Behind the seam between two cabinet doors, an upright has to hold the doors' catches and one side of a control panel. It stands between two horizontal rails 30 mm square that are 813 mm apart. Measured from the lower rail, a catch plate 100 wide and 140 high is centred on its front at 86, and its two magnets, at 121, each pull with 40 N when a door is opened. On its left side the panel's two lugs sit at 456 and 805, each with two M5 screws 16 mm apart side by side, and an earth stud at 546; the panel weighs about 5 kg and a second upright carries its other half. Forty are needed a year.

The upright is S235 square tube of 30 x 30 x 2, sawn to 813 mm and welded between the rails, whose width it shares. Its flat front takes the catch plate. The panel's upper lug is 14 mm high and ends only 1 mm under the upper rail, where a weld bead of 2 mm or more would keep it from lying flat. So at the top the tube's left side stays unwelded; the other three sides hold the joint.

Both magnets together pull with 80 N at 121 mm. That makes 80 x 121 x 692 / 813 = 8200 N·mm, or about 4.4 MPa on 1870 mm³, and bends the tube there by only 0.04 mm, so the catches stay in line with the doors.

The control panel's screws need M5 rivet nuts, as 2 mm of wall gives too little thread. Their four 7 mm holes are in the left wall, in pairs 16 mm apart at 456 and 805 mm. A set nut bulges to about 9 mm, so at this pitch it still clears the tube's side walls, which are 26 mm apart inside. A 3 mm vent at half length serves the welding.

The model, in FreeCAD:

```python
"""Mullion."""

import FreeCAD as App
import Part
from FreeCAD import Vector

RIGHT = Vector(1, 0, 0)
BACK = Vector(0, 1, 0)


def both(half, middle=0):
    return (middle - half, middle + half)


def grid(us, vs):
    return [(u, v) for u in us for v in vs]


RIVET_NUT_D = 7
DECK_Z = 624
TUBE_VENT = 3
TUBE_CORNER = 1.5
CAGE, CAGE_WALL, CAGE_TOP = 30, 2, 1497
SILL_TOP, MULLION_L = DECK_Z + CAGE, CAGE_TOP - DECK_Z - 2 * CAGE
LUG_PITCH = 16
CONSOLE_LUG_ZS = (1110, 1459)


def block(xs, ys, zs, radius):
    """Makes a box between limits; radius rounds the upright edges."""
    box = Part.makeBox(xs[1] - xs[0], ys[1] - ys[0], zs[1] - zs[0], Vector(xs[0], ys[0], zs[0]))
    upright = [e for e in box.Edges if e.BoundBox.ZLength > (zs[1] - zs[0]) / 2]
    return box.makeFillet(radius, upright)


def drill(shape, way, points, d, depth):
    return shape.cut([Part.makeCylinder(d / 2, depth, point, way) for point in points])


def square_tube(side, wall, span):
    """With a vent at half its length, for the welding."""
    outer = block(both(side / 2), both(side / 2), span, TUBE_CORNER * wall)
    inner = block(both(side / 2 - wall), both(side / 2 - wall), span, (TUBE_CORNER - 1) * wall)
    return drill(outer.cut(inner), BACK, [Vector(0, -side / 2, sum(span) / 2)], TUBE_VENT, side / 2)


def lug_holes(heights, foot):
    return grid(both(LUG_PITCH / 2), [z - foot for z in heights])


# Weld all round at the foot, but at the top leave the left side free: the panel's upper lug ends 1 under the rail
part = square_tube(CAGE, CAGE_WALL, (0, MULLION_L))
lug_points = [Vector(-CAGE / 2, y, z) for y, z in lug_holes(CONSOLE_LUG_ZS, SILL_TOP)]
part = drill(part, RIGHT, lug_points, RIVET_NUT_D, CAGE / 2)

result = part
Part.show(result)
```
